Sixty a year are needed of a cross member that anchors the arrester at the head of a launching rail. Take the axis of the arrester's sliding plunger as datum. The member holds a plain bush for it, 22 mm outside with a 12 mm long body, pressed in. Two shock cords with M8 studs are anchored 42 mm either side, level with the axis, and each pulls up to 1.8 kN along the rail. The rails' webs have inner faces 117 mm either side, with 6.6 mm holes 23 and 73 mm below the axis. Their top flanges reach in to 95 mm from the middle, with undersides 9 mm below the axis. Ropes 9 mm thick pass 86 to 90 mm below it, 89 mm out. The site is outdoors and dusty.

The cords bend this plate out of its plane. Each pulls 1,800 N at 75 mm from its web, which makes 135 N m. The weakest section is at the bush, where 34 mm of height remains: 15 mm plate gives 1,275 mm³ and 106 MPa. A 10 mm plate would reach 238 MPa, close to the yield of 6061-T6.

The thickness also lets the plate be tapped M6 in its ends, with 4.5 mm of metal either side of the thread. The cords pull above both screw rows, so the two upper screws carry most: 3,600 N × 73 / 50 / 2 = 2.6 kN each.

Laser cutting gives the outline, then the bush hole is reamed. The ends are 70 mm high to reach both screw rows and stay 4 mm under the flanges. Between the flanges the plate rises to a crown 116 mm wide, which brings cords and plunger up to their axis. The lower edge stays about 4 mm clear of the ropes.

CAD program (build123d, mm):

```python
"""Rear guide bar. Its origin lies 5 mm below the plunger's axis, level with the rails' top faces, y up. The shock cords are screwed to the rear bar and pass through the front one, which carries the brake."""

from build123d import *

LEFT, RIGHT = -1, 1
SIDES = (LEFT, RIGHT)
CLEAR = {2.2: 2.5, 2.5: 2.9, 3: 3.4, 4: 4.5, 5: 5.5, 6: 6.6, 8: 9, 12: 13}  # clearance holes
RAIL_HALF = 120
FLANGE = 25
RAIL_T = 3
WEB_X = RAIL_HALF - RAIL_T
BAR_TAP = 15
PLUNGER_H = 5
GUIDE_BAR_T = (15, 12)
GUIDE_BAR_SCREW_H = (-18, -68)
GUIDE_BUSH_D = 22
GUIDE_BAR_FOOT, GUIDE_BAR_CROWN, GUIDE_BAR_H = 10, 58, (-30, 26)
BRAKE_SCREW_AT = (12, -17)
CORD_X = 42
CORD_D = 22


def facing(point, way, x_way=None):
    """A place at the point whose z points that way."""
    return Plane(origin=point, x_dir=x_way, z_dir=way).location


front = False

(low, high), top, bottom = GUIDE_BAR_H, GUIDE_BAR_SCREW_H[0] + GUIDE_BAR_FOOT, GUIDE_BAR_SCREW_H[1] - GUIDE_BAR_FOOT
half = [(GUIDE_BAR_CROWN, low), (WEB_X - 2 * GUIDE_BAR_FOOT, bottom), (WEB_X, bottom), (WEB_X, top), (RAIL_HALF - FLANGE - 3, top), (GUIDE_BAR_CROWN, high)]
with BuildPart() as part:
    with BuildSketch() as outline:
        Polygon(*half, *((-x, y) for x, y in half[::-1]), align=None)
        fillet([v for v in outline.vertices() if abs(v.X) < WEB_X - 1], 10)
        with Locations((0, PLUNGER_H)):
            Circle(GUIDE_BUSH_D / 2, mode=Mode.SUBTRACT)
            with GridLocations(2 * CORD_X, 1, 2, 1):
                Circle((CORD_D + 6 if front else CLEAR[8]) / 2, mode=Mode.SUBTRACT)
            if front:
                with Locations(*((side * BRAKE_SCREW_AT[0], BRAKE_SCREW_AT[1]) for side in SIDES)):
                    Circle(3, mode=Mode.SUBTRACT)
    extrude(amount=GUIDE_BAR_T[front] / 2, both=True)
    with Locations(*(facing((side * WEB_X, h, 0), (side, 0, 0)) for side in SIDES for h in GUIDE_BAR_SCREW_H)):
        Hole(3, BAR_TAP)

result = part.part
```
